When a substation's battery is dead, this lever charges a circuit breaker's closing spring by hand, one 12° ratchet tooth a stroke; it swings on a 42 mm sleeve, in an 8.29 mm gap between the ratchet and a 50 mm collar. From the sleeve's axis, an M10 grip screw at 320 mm, a return spring's 5 mm pin at 150 and the pawl's 8 mm stud at 61 lie on one line; seen from the ratchet's side, the pawl's 5 mm stop pin at 61.4 mm and 3 mm spring pin at 70 lie 25.6° and 35° anticlockwise of it. Two 22.2 mm pillars, 215 mm out and 29.5° apart, end the stroke; the ratchet takes 76 N m, the return spring adds 15 N at the grip, the hand may pull 300 N at most, about 140 mm behind the lever, and 600 are needed a year.

At 320 mm the ratchet needs 76/0.32 = 238 N. With the return spring that makes 253 N, under the 300 allowed.

The lever is one flat piece, laser-cut from 7.94 mm C45 and zinc-plated. That thickness leaves 0.35 mm in its gap. Hot-rolled plate can be too thick by more than that, and the lever would then jam, so the plate is measured before cutting and ground to 7.94 mm if it is over 8.1 mm. The arm is 32 mm wide from end to end. Between the pillars this width allows a 15° swing: 12° for a tooth and 3° for the pawl to drop in.

At the pawl's hole the arm bends with 253 N x 259 mm = 66 N m, about 49 MPa. The offset grip also twists it with 253 N x 144 mm = 36 N m, about 64 MPa. Both are modest for C45.

The hub has a 30 mm radius round a 42.1 mm bore, and a lobe on one side carries the pawl's spring pin and stop pin. The bore is machined and the pawl's holes are reamed after cutting, since they decide how the pawl meets its tooth.

CAD program (OpenSCAD, mm):

```openscad
// Hand lever.

$fn = 96;

PLATE_8 = 7.94;
RUN = 0.05;
DOWEL_FIT = 0.02;  // the hole of a small m6 dowel is reamed so much under
CLEAR_10 = 11;  // clearance hole
SPACER_D = 42;
CRANK_END_R = 14;
PAWL_PIVOT = [35, 50];
PAWL_ANCHOR = [0, 70];
PAWL_SEAT = 8;
PAWL_PIN = 3;
PAWL_STOP = [10, 60.6];
PAWL_STOP_D = 5;
PAWL_HOLES = [
    [PAWL_PIVOT, PAWL_SEAT],
    [PAWL_ANCHOR, PAWL_PIN],
    [PAWL_STOP, PAWL_STOP_D - DOWEL_FIT]
];
HAND_L = 320;
HAND_W = 32;
HAND_HUB_R = 30;
LATCH_PIN = 5;
LEVER_HOOK_R = 150;

function heading(way) = atan2(way.y, way.x);

turn = -round(heading(PAWL_PIVOT));

// A lever that tapers from the radius of its hub to that of its end.
module arm(hub, length, end, angle = 0) {
    rotate(angle)
        hull() {
            circle(r = hub);
            translate([length, 0]) circle(r = end);
        }
}

linear_extrude(PLATE_8)
    difference() {
        union() {
            arm(HAND_W / 2, HAND_L, HAND_W / 2);
            arm(HAND_HUB_R, norm(PAWL_ANCHOR), CRANK_END_R, heading(PAWL_ANCHOR) + turn);
        }
        circle(r = SPACER_D / 2 + RUN);
        rotate(turn)
            for (hole = PAWL_HOLES)
                translate(hole[0]) circle(d = hole[1]);
        translate([LEVER_HOOK_R, 0]) circle(d = LATCH_PIN);
        translate([HAND_L, 0]) circle(d = CLEAR_10);
    }
```
